A drone's splayed legs are tied together by level cross rails that also carry batteries and payload. I need the joint between a rail's end and a leg: 800 a year, preferably with no left and right.

The leg is a 20 mm tube that runs straight through, leaning 20 degrees inward toward the top. The rail is a 16 mm tube coming from the inside; it ends 15.1 to 15.4 mm from the leg's axis, measured along the rail. A battery tray starts 45 mm from the leg's axis.

In a 2.5 g landing the rail pulls inward on the leg with about 230 N, and each joint also bears about 85 N downward. The leg can't be drilled. The joint must slide along it for setting the height. The rail need never come out. Outdoor use, with some wet.

The two tubes ask for different fastenings: the leg has to slide and then hold, and the rail can stay for good. So the leg gets a clamp and the rail a glued socket. Printed PA12 makes both in one piece at the odd angle, without a mould.

The clamp is a 27 mm barrel, 34 mm long and bored 20 mm. Its 1.5 mm slit and its ear, with one M3 screw, face outward, where a key reaches them. The rail's pull works to open the slit, so the screw has to hold it shut.

The socket leaves at 70 degrees to the upper leg, so the rail lies level. It is 22 mm across and ends 36 mm from the leg's axis, 9 mm short of the tray. Its 16.3 mm bore takes 21 mm of rail: 230 N over that glued area of about 1,050 mm² is 0.2 MPa. The piece is symmetrical, so one shape serves every corner. The 85 N down rests on the clamp's friction, which needs a test.

CAD program (FreeCAD, mm):

```python
"""Rail tee. z runs up the leg and +y inward, so the level rail climbs at 20 degrees here; the two tubes' axes meet at the origin."""

import math

import FreeCAD as App
import Part
from FreeCAD import Vector

CLEAR = {3: 3.4, 4: 4.5, 5: 5.5}  # clearance holes, ISO 273
LEAD_IN = 0.5
EAR_THICK, EAR_RADIUS, CLAMP_SLIT = 11, 4.5, 1.5
GEAR_TUBE = 20
SPLAY = 20
TEE = 27
TEE_EAR = (16.5, 34)
RAIL_TEE_HEIGHT, RAIL_SOCKET, RAIL_SOCKET_LENGTH, RAIL_SEAT, RAIL_BORE = 34, 22, 36, 15, 16.3

rail = Vector(0, math.cos(math.radians(SPLAY)), math.sin(math.radians(SPLAY)))

tee = Part.makeCylinder(TEE / 2, RAIL_TEE_HEIGHT, Vector(0, 0, -RAIL_TEE_HEIGHT / 2))
socket = Part.makeCylinder(RAIL_SOCKET / 2, RAIL_SOCKET_LENGTH, Vector(0, 0, 0), rail)
tee = tee.fuse(socket).removeSplitter()

bore = Part.makeCylinder(RAIL_BORE / 2, RAIL_SOCKET_LENGTH - RAIL_SEAT, rail * RAIL_SEAT, rail)
lead_in = Part.makeCone(
    RAIL_BORE / 2, RAIL_BORE / 2 + LEAD_IN, LEAD_IN, rail * (RAIL_SOCKET_LENGTH - LEAD_IN), rail
)
tee = tee.cut(bore).cut(lead_in)

x = -EAR_THICK / 2
top_in = Vector(x, 0, EAR_RADIUS)
top_out = Vector(x, -TEE_EAR[0], EAR_RADIUS)
tip = Vector(x, -TEE_EAR[0] - EAR_RADIUS, 0)
bottom_out = Vector(x, -TEE_EAR[0], -EAR_RADIUS)
bottom_in = Vector(x, 0, -EAR_RADIUS)
profile = Part.Wire([
    Part.LineSegment(top_in, top_out).toShape(),
    Part.Arc(top_out, tip, bottom_out).toShape(),
    Part.LineSegment(bottom_out, bottom_in).toShape(),
    Part.LineSegment(bottom_in, top_in).toShape(),
])
ear = Part.Face(profile).extrude(Vector(EAR_THICK, 0, 0))
tee = tee.fuse(ear).removeSplitter()

leg_hole = Part.makeCylinder(GEAR_TUBE / 2, 2 * RAIL_TEE_HEIGHT, Vector(0, 0, -RAIL_TEE_HEIGHT))
slit = Part.makeBox(
    CLAMP_SLIT, TEE, RAIL_TEE_HEIGHT, Vector(-CLAMP_SLIT / 2, -TEE, -RAIL_TEE_HEIGHT / 2)
)
screw_hole = Part.makeCylinder(
    CLEAR[3] / 2, 2 * EAR_THICK, Vector(-EAR_THICK, -TEE_EAR[0], 0), Vector(1, 0, 0)
)
tee = tee.cut(leg_hole).cut(slit).cut(screw_hole)

result = tee.removeSplitter()
Part.show(result)
```
